- One of twelve braces round an upright tube that holds a lifting jack. They support the part of the tube above the deck.
- Datum: the tube's axis at the deck's top face. The tube is 330 mm in diameter and ends 63 mm above the deck.
- The braces stand radially, 20° to each side of six round bosses. The bosses are 30 mm in diameter, centred 180 mm from the axis.
- When lowered, the lifting table's hub stops 78 mm above the deck.
- The jack can push the tube's top sideways with 117 kN. The most heavily loaded brace takes about 20 kN, 58 mm above the deck.
- Outdoors; 240 a year.

Each brace works as a short upright bracket between tube and deck. A flat piece of S355 plate is enough. With 240 needed a year, one simple outline that nests closely and can be tumbled in bulk saves handling.

The plate is 15 mm thick, with a 55 mm foot and the full 63 mm height, so it supports the tube right up to its end. That leaves 15 mm under the lowered table. Taken alone, without help from the tube, the foot sees 20 kN × 58 mm = 1.16 kN m. Its section modulus is 15 × 55² / 6 = 7,560 mm³, which gives 153 MPa.

The upper outer corner carries little of this, so it is cut off by 28 mm at 45°. The top edge is then 27 mm wide and the outer edge 35 mm high.

The model, in CadQuery:

```python
"""Socket gusset, from the tube's outer face at the deck's top, 165 mm from the tube's axis; x points outward and y upward."""

import cadquery as cq

FLANGE_T = 12
BEAM_TOP = 648
SOCKET_TOP = 738
TOP_DECK_T = 15
DECK_Z = BEAM_TOP + FLANGE_T + TOP_DECK_T
SOCKET_GUSSET = (55, 28)
SOCKET_GUSSET_T = 15

(w, clip), h = SOCKET_GUSSET, SOCKET_TOP - DECK_Z

result = (
    cq.Workplane("XY")
    .polyline([(0, 0), (w, 0), (w, h - clip), (w - clip, h), (0, h)])
    .close()
    .extrude(SOCKET_GUSSET_T)
)
```
